Small pivots, please, for the pawls of a hand-worked ratchet and for a light locking lever in the same circuit breaker. One design should serve all three places.

Each pivot sits in a 6.0 mm reamed hole in a steel plate 4 mm thick. The pawl or lever lies flat against that plate; it is 4 mm thick, has a 7.1 bore and must swing freely without coming off. The far side of the plate has to stay flush. In front of the plate there is room for 7 mm, and for 12 mm across.

A pawl normally pushes with 300 N. If someone hauls on a jammed handle, count on 850 N. The movement is slow, greased and indoors. At three per breaker, that is 12,000 a year.

Three plain diameters on one axis make this an automatic lathe's job, in free-cutting steel from 10 mm bar.

A 6.03 seat, 4 long, presses into the plate and ends flush behind it. The bearing is 6.94, so its shoulder stops the press at the right depth and the 7.1 bore swings with 0.16 of play. It is 4.5 long, which leaves the 4 mm pawl 0.5 endways. A head 10 across and 1.5 thick keeps the pawl on, so no clip is needed; the pawl goes on before pressing. In all it stands 6 mm proud.

At 850 N, acting about 2.3 mm from the plate, the seat bends to 850 × 2.3 / 21.5 = 91 MPa. The bearing pressure is 850 / (6.94 × 4) = 31 MPa. Both are modest for a slow, greased pivot, so it isn't hardened.

CAD program (CadQuery, mm):

```python
"""Pawl stud."""

import cadquery as cq

RUN = 0.06
PRESS = 0.03
PLATE_T = 4
LEAF_T = 4

length = LEAF_T + 0.5
edge = 0.4

# A shaft along x. Both ends are chamfered.
result = (
    cq.Workplane("YZ", origin=(-PLATE_T, 0, 0))
    .circle((6 + PRESS) / 2)
    .extrude(PLATE_T)
    .faces(">X")
    .workplane()
    .circle((7 - RUN) / 2)
    .extrude(length)
    .faces(">X")
    .workplane()
    .circle(10 / 2)
    .extrude(1.5)
    .faces("<X or >X")
    .edges()
    .chamfer(edge)
)
```
